- One wall of an open box that shields a milling spindle on a robot's flange.
- Datum: the mounting face under the spindle, at the middle of this wall's length.
- The spindle's body is 106 mm square and 215 mm long, and stands on that face.
- The mounting plate has three 6.6 mm holes 85 mm apart, in a row 59.65 mm from the spindle's axis. Screws come from its far side, through 9 mm of metal.
- A flat strap crosses over the spindle to the opposite wall. Its M6 screw stands in line with that row, 34 mm behind the datum.
- Load: a knock of 500 N at the free edge.
- Foam and wood dust. 100 a year, and every gram hangs on the wrist.

Weight at the wrist points to aluminium, and a plain rectangle of 6061-T6 does the job. It is laser-cut; then its edges are milled and tapped.

All screws enter through the edges, and that sets the thickness. In a 12.7 mm plate an M6 thread leaves 3.35 mm on each side; an 8 mm plate would leave only 1 mm. Centred on the row of holes, the plate stands 0.3 mm clear of the spindle.

It is 210 mm long and covers almost the whole body. Its height of 106.5 mm keeps the strap half a millimetre off the spindle.

A 500 N knock makes 53 N m at the foot. The section's modulus is 210 × 12.7² / 6 = 5,645 mm³, so the stress is about 9 MPa. Three M6 threads at the foot and one at the top are each 14 mm deep.

The model, in build123d:

```python
"""Upper side plate, drawn lying flat: X runs forward along the spindle, Y rises from the mounting face, and Z goes from the outer face towards the spindle. The datum is at X = -20, Y = 0."""

from typing import NamedTuple
from build123d import *

class Holes(NamedTuple):
    """Like holes, drilled into a face from outside."""
    at: Plane
    spots: list
    d: float
    depth: float
    kind: str = "through"  # or tapped, tapped through, reamed, reamed through, blind, countersunk, countersunk blind, spotface
    sink: tuple = None  # counterbore: diameter, depth
    pitch: float = None  # of a fine thread


class Seat(NamedTuple):
    """A round machined face or bore: from `stock` over the plane to `depth` under it, round a raw hole of `rough`."""
    at: Plane
    d: float
    depth: float
    rough: float = 0
    stock: float = 0
    lead: float = 0  # a bore that fits has a lead-in chamfer


def grid(dx, dy, x=0, y=0):
    return [(x + i * dx / 2, y + j * dy / 2) for i, j in ((-1, -1), (1, -1), (1, 1), (-1, 1))]


def facing(way, x=0, y=0, z=0):
    """The plane through a point that looks along "+X", "-Y" and so on."""
    normal = [(1 if way[0] == "+" else -1) * (axis == way[1]) for axis in "XYZ"]
    return Plane((x, y, z), x_dir=(0, 1, 0) if way[1] == "X" else (1, 0, 0), z_dir=normal)


PITCH = {3: 0.5, 4: 0.7, 5: 0.8, 6: 1, 8: 1.25, 10: 1.5, 12: 1.75, 16: 2, 20: 2.5, 24: 3}
CRADLE_X = -20
SPINDLE_W = 106
SIDE_T = 12.7
SIDE_L = 210
SIDE_H = SPINDLE_W + 0.5
SIDE_SCREWS = (-85, 0, 85)
TIE_X = -54
CUT = Mode.SUBTRACT


def outline(corners, at=Plane.XY):
    """A sketch through corners (x, y) or (x, y, radius)."""
    with BuildSketch(at) as sketch:
        with BuildLine():
            Polyline(*[c[:2] for c in corners], close=True)
        make_face()
        for x, y, radius in (c for c in corners if len(c) > 2):
            fillet(sketch.vertices().sort_by_distance((x, y, 0))[0], radius)
    return sketch.sketch


def turned(profile, at=Plane.XY, mode=Mode.ADD):
    """Revolves corners (radius, height) about the plane's normal."""
    revolve(outline(profile, Plane(at.origin, x_dir=at.x_dir, z_dir=-at.y_dir)), Axis(at.origin, at.z_dir), mode=mode)


def slab(corners, at, z0, z1, mode=Mode.ADD):
    extrude(outline(corners, at.offset(z0)), z1 - z0, dir=at.z_dir, mode=mode)


def solid(outside):
    return [(0, outside[0][1]), *outside, (0, outside[-1][1])]


def tap_drill(m):
    return round(m - PITCH[m] + 0.01, 1)


def machine(*features):
    """Cuts seats and holes."""
    for f in features:
        r = f.d / 2
        if isinstance(f, Seat):
            mouth = [(r, -f.lead), (r + f.lead, 0)] if f.lead else [(r, f.stock)]
            turned(solid([(r, -f.depth), *mouth]), f.at, CUT)
            continue
        profile = [(r, -f.depth), (r, 0)]
        if f.kind == "tapped":
            profile = [(tap_drill(f.d) / 2, -f.depth - 2 * PITCH[f.d]), (tap_drill(f.d) / 2, -f.depth), *profile]
        if "countersunk" in f.kind:
            profile[-1:] = [(r, r - f.sink[0] / 2), (f.sink[0] / 2, 0)]
        elif f.sink:
            profile[-1:] = [(r, -f.sink[1]), (f.sink[0] / 2, -f.sink[1]), (f.sink[0] / 2, 0)]
        hole = revolve(outline(solid(profile), Plane.XZ), Axis.Z, mode=Mode.PRIVATE)
        with Locations(*[f.at.location * Pos(x, y) for x, y in f.spots]):
            add(hole, mode=CUT)


SIDE_SHAPE = grid(SIDE_L, SIDE_H, CRADLE_X, SIDE_H / 2)
SIDE_HOLES = [Holes(facing("-Y", CRADLE_X, 0, SIDE_T / 2), [(x, 0) for x in SIDE_SCREWS], 6, 14, "tapped"), Holes(facing("+Y", TIE_X, SIDE_H, SIDE_T / 2), [(0, 0)], 6, 14, "tapped")]

with BuildPart() as plate:
    slab(SIDE_SHAPE, Plane.XY, 0, SIDE_T)
    machine(*SIDE_HOLES)

result = plate.part
```
